A robot joint's motor has a stator core of stacked sheets, about 10 mm high, and this is the sheet: 42,000 are needed a year. The stack is bonded on a fixed hub 29.95 mm across, which has a round groove of 3 mm centred at radius 16 mm and 270°, and 28 magnets, each 4 mm wide, circle outside it with their faces on a 43.6 mm circle. It carries 24 coils of 18 turns in 0.4 mm wire, insulated from the steel by 0.15 mm of resin, and the field in it reverses at up to 500 Hz; at standstill it holds 0.65 N m.

At 500 Hz thick steel would heat itself with eddy currents, so the sheet is 0.35 mm M270-35A; 28 of them make 9.8 mm. At 42,000 a year a progressive die pays, and strip that comes with bonding varnish lets the stack be baked together.

The outside is 43 mm, for an air gap of 0.3 mm. Teeth are 1.9 mm wide: if a 4 mm magnet gives an estimated 0.9 T, a tooth sees about 4 × 0.9 / 1.9 = 1.9 T, near the steel's limit. The back iron carries half of that flux and is 1.2 mm deep, more than half a tooth.

The slots' mouths are 1.4 mm wide, so the wire can be wound in place. A round tab in the 30 mm bore, of radius 1.45 mm, fits the hub's groove and keys every sheet.

CAD program (CadQuery, mm):

```python
"""Stator lamination."""

import math

import cadquery as cq

STATOR_D, STATOR_BORE = 43, 30
SLOTS = 24
SHEET_T = 0.35
TOOTH_W, SLOT_FLOOR, SLOT_MOUTH = 1.9, 16.2, 1.4
SHOE_ROOT, SHOE_TIP, SLOT_CORNER = 20.5, 20.95, 0.2
STATOR_KEY_D, STATOR_KEY_R = 3, 16  # round groove in the hub; its centre's radius


def slot_corners():
    """One stator slot about +x, from its floor out through its mouth."""
    half_pitch = math.radians(180 / SLOTS)
    c, s = math.cos(half_pitch), math.sin(half_pitch)
    beside_tooth = lambda along: (along * c + TOOTH_W / 2 * s, along * s - TOOTH_W / 2 * c)
    upper = [beside_tooth(SLOT_FLOOR), beside_tooth(SHOE_ROOT), (SHOE_TIP, SLOT_MOUTH / 2), (STATOR_D / 2 + 0.5, SLOT_MOUTH / 2)]
    return [(x, -y) for x, y in upper] + upper[::-1]


def stator_slot():
    corners = slot_corners()
    return cq.Sketch().polygon(corners + corners[:1]).vertices("not >X").fillet(SLOT_CORNER).reset()


def stator_bore():
    key = cq.Workplane("XY").center(0, -STATOR_KEY_R).circle(STATOR_KEY_D / 2 - 0.05).extrude(SHEET_T)
    return cq.Workplane("XY").circle(STATOR_BORE / 2).extrude(SHEET_T).cut(key)


slot = stator_slot()
sheet = (
    cq.Workplane("XY")
    .circle(STATOR_D / 2)
    .extrude(SHEET_T)
    .cut(stator_bore())
    .polarArray(0, 180 / SLOTS, 360, SLOTS)
    .placeSketch(slot)
    .cutBlind(SHEET_T)
)

result = sheet
```
